The first fret of a mandolin ends the sounding length of all four string pairs when a finger presses them behind it, 19.7 mm from the nut. It sits in a slot 0.6 mm wide and 1.8 mm deep, cut through a rosewood board 26.2 mm wide at that place; a plastic binding 1.5 mm thick and level with the wood covers both ends of the slot, and the player's hand slides along its edge. Open strings pass about 1.05 mm above the wood and must not touch. Steel strings rub on it for years, sweat reaches it, and 600 are needed a year.

A fret has one section along its length, so drawn nickel silver wire suits it. It resists sweat and wear and needs only cutting and end work.

The crown is 1.4 mm wide and 0.8 mm high, which leaves about 0.25 mm under the open strings. Its rounded top gives the string one clear line of contact.

The tang is 0.5 mm thick and drops into the 0.6 mm slot, while barbs 0.8 mm across bite 0.1 mm into each wall. No glue or screw is needed. At 1.4 mm deep it stops short of the slot's floor, so the crown can seat.

The crown runs out over the binding, 29.2 mm in all, to use the full width of the board. The tang can't follow, because the binding isn't slotted; it is nipped back to 25.6 mm, 0.3 mm inside the wood at each end. The crown's ends are bevelled by 30° so that they lean away from the hand. The bevel alone would leave two square corners at each end, up to 0.8 mm high, and these would scratch a hand that slides along the neck. So the arched edge of each end is filed round, to a radius of 0.3 mm, and polished once the fret is seated.

CAD program (FreeCAD, mm):

```python
"""Fret 1. The crown runs over the binding, bevelled to its edge and rounded; the tang is nipped back to the wood.

The solid's origin is on top of the wood, midway across the slot's width; y points to the nut, 19.7 mm away.
"""

import FreeCAD as App
import Part
from FreeCAD import Vector
from math import cos, radians, sin, tan

SCALE = 350.5
TAPER = 1.5
NUT_W = 28
BOARD_BINDING = 1.5
BOARD = [252.5, (2.5, 86), (10, -41), (11, 37), (7, -82), 14, (11, 183)]
FRET_W, FRET_H, FRET_BEVEL = 1.4, 0.8, 30  # stock narrow mandolin fret wire
END_R = 0.3  # round the crown's ends, for the hand that slides along the neck
TANG_W = 0.5
TANG_H = 1.4
TANG_ROOM = 0.3
BARB_W = 0.8


def steps_of(steps):
    """Each step as (length, angle, signed radius)."""
    return [(s[0] * radians(abs(s[1])), s[1], s[0] * (1 if s[1] > 0 else -1)) if isinstance(s, tuple) else (s, 0, 0) for s in steps]


def ahead(pose, steps):
    """Where the steps lead from pose (x, y, heading)."""
    x, y, heading = pose
    for length, angle, radius in steps_of(steps):
        chord = 2 * radius * sin(radians(angle / 2)) if angle else length
        x, y = x + chord * cos(radians(heading + angle / 2)), y + chord * sin(radians(heading + angle / 2))
        heading += angle
    return x, y, heading


def fret_y(n):
    return -SCALE * (1 - 2 ** (-n / 12))


BOARD_START = (-NUT_W / 2, 0, 270 - TAPER)
BOARD_EDGE = [*BOARD, -ahead(BOARD_START, BOARD)[1] / cos(radians(TAPER))]
BOARD_END = ahead(BOARD_START, BOARD_EDGE)


def board_span(n, width, inset):
    """From and to in x, of a strip of that width across the board at fret n."""
    # The board widens away from the nut, so the strip's nut side is the narrower
    widening = -(fret_y(n) + width / 2) * tan(radians(TAPER))
    outward = widening - inset / cos(radians(TAPER))
    return BOARD_START[0] - outward, BOARD_END[0] + outward


def crown_span(n):
    return board_span(n, FRET_W, 0)


def tang_span(n):
    return board_span(n, BARB_W, BOARD_BINDING + TANG_ROOM)


def prism(points, direction):
    """The closed outline through the points, extruded."""
    return Part.Face(Part.makePolygon([*points, points[0]])).extrude(direction)


n = 1

(left, right), (start, end), bevel = crown_span(n), tang_span(n), FRET_W * tan(radians(FRET_BEVEL))

tang = [(TANG_W / 2, -TANG_H), (BARB_W / 2, -TANG_H / 2), (TANG_W / 2, -TANG_H / 2), (TANG_W / 2, 0)]
tang_outline = [(-y, z) for y, z in tang[::-1]] + tang
tang_solid = prism([Vector(start, y, z) for y, z in tang_outline], Vector(end - start, 0, 0))

nut_side, tail_side = Vector(-NUT_W, FRET_W / 2, 0), Vector(-NUT_W, -FRET_W / 2, 0)
crown_outline = Part.Wire([
    Part.Arc(nut_side, Vector(-NUT_W, 0, FRET_H), tail_side).toShape(),
    Part.makeLine(tail_side, nut_side),
])
wire = Part.Face(crown_outline).extrude(Vector(2 * NUT_W, 0, 0))
side = prism(
    [Vector(x, -FRET_W, z) for x, z in [(left, 0), (right, 0), (right - bevel, FRET_W), (left + bevel, FRET_W)]],
    Vector(0, 2 * FRET_W, 0),
)
crown = wire.common(side)

# All of each end's outline but the straight edge that lies on the binding
crown = crown.makeFillet(END_R, [e for e in crown.Edges if not isinstance(e.Curve, Part.Line)])

result = crown.fuse(tang_solid).removeSplitter()
Part.show(result)
```
